Subject: stiffening piece for a guide cheek

The cheek is an upright plate, 2 mm thick, 336 mm wide and 155 mm deep, which hangs under a switch box and guides it onto busbar trunking. If the 26 kg box leans as it is lowered, the plate is pushed sideways with up to 255 N. I want it stiffer across its middle, from the outside, as the trunking fills the inside to within 20 mm of the plate.

Datum: the plate's outer face, x from its middle, z up from its foot. It has four 4.1 mm holes at x ±35, z 100.5 and 130.5. Two windows, through which a spanner and two clamps' tails must pass, begin at x ±82 and lie between z 122 and 147. Keep them free from the front too. The box's floor is at z 155. In front of the plate there are 80 mm of room.

It works indoors. Quantity: 2,000 a year.

To stiffen a flat plate from one side, I add depth where it bends. A channel lies with its web on the plate and its two flanges pointing outward, 12 mm from the plate's face. The web joins the flanges, so all three bend about one axis, 2.3 mm from the plate's face. The flanges give 2 x 2 x 12³ / 12 + 48 x 3.7² and the web 71 x 2³ / 12 + 142 x 1.3², together about 1,520 mm⁴, against 75 x 2³ / 12 = 50 mm⁴ for the strip of plate behind them.

The web is 156 mm wide and stops 4 mm short of the windows on either side. It is 75 mm high, from z 78 to 153, so one flange runs below the windows and one above. A spanner can still reach in between them.

The flanges end in T-shaped heads, 204 mm wide and 6 mm deep. They are cut in the same blank and lie in the flanges' planes, so they need no further bends.

I make it of 2 mm DX51D, laser-cut and bent; the zinc already on the sheet serves as its finish indoors. Four 4.1 mm holes match the plate's, for 4 mm blind rivets.

The model, in build123d:

```python
"""Guide channel. Stiffens the near cheek; its flanges end in two T-shaped tongues."""

from build123d import *

PLATE = 2
RIVET_HOLE = 4.1
FRONT = 2
TONGUE_W, TONGUE_NECK, TONGUE_OUT, TONGUE_HEAD = 204, 156, 10, 6
CHANNEL_Z = (78, 153)
CHANNEL_RIVETS = [(x, sum(CHANNEL_Z) / 2 + z) for x in (-35, 35) for z in (-15, 15)]
ADD = Mode.ADD
CUT = Mode.SUBTRACT
WAY = {"X": (1, 0, 0), "Y": (0, 1, 0), "Z": (0, 0, 1)}


def about(size, middle=0):
    return middle - size / 2, middle + size / 2


def grown(span, by):
    return span[0] - by, span[1] + by


def corners(u, v):
    return [(u[0], v[0]), (u[1], v[0]), (u[1], v[1]), (u[0], v[1])]


def square_to(axis, at):
    return {"X": Plane.YZ.offset(at), "Y": Plane.XZ.offset(-at), "Z": Plane.XY.offset(at)}[axis]


def prism(axis, points, span, radii=(), mode=ADD):
    """An outline with a radius at each corner, extruded along the axis."""
    with BuildSketch(square_to(axis, min(span))) as outline:
        Polygon(*points, align=None)
        for point, radius in zip(points, radii):
            if radius:
                fillet(outline.vertices().sort_by_distance((*point, 0))[0], radius)
    extrude(outline.sketch, abs(span[1] - span[0]), dir=WAY[axis], mode=mode)


def strip(axis, points, span, thick, radius=None):
    """Bent sheet: the middle of its thickness runs through the points."""
    radius, ends = radius or thick, [Vector(p) for p in points]
    ways = [(b - a).normalized() for a, b in zip(ends, ends[1:])]
    sides = {1: [], -1: []}
    for point, a, b in zip(ends, [ways[0], *ways], [*ways, ways[-1]]):
        mitre, turn = Vector(-a.Y - b.Y, a.X + b.X) * (thick / 2 / (1 + a.dot(b))), a.cross(b).Z
        for side, edge in sides.items():
            at = point + mitre * side
            edge.append(((at.X, at.Y), 0 if abs(turn) < 1e-9 else radius + thick * (turn * side < 0)))
    outline, radii = zip(*sides[-1], *reversed(sides[1]))
    prism(axis, outline, span, radii)


def holes(axis, points, d, span):
    with BuildSketch(square_to(axis, min(span))) as circles:
        with Locations(*points):
            Circle(d / 2)
    extrude(circles.sketch, abs(span[1] - span[0]), dir=WAY[axis], mode=CUT)


low, high = grown(CHANNEL_Z, -PLATE / 2)
tip = -TONGUE_OUT - FRONT
with BuildPart() as channel:
    strip("X", [(tip, low), (-PLATE / 2, low), (-PLATE / 2, high), (tip, high)], about(TONGUE_NECK), PLATE)
    for z in (low, high):
        prism("Z", corners(about(TONGUE_W), (tip, tip + TONGUE_HEAD)), about(PLATE, z), [1.5] * 4)
    holes("Y", CHANNEL_RIVETS, RIVET_HOLE, (-PLATE, 0))

result = channel.part
```
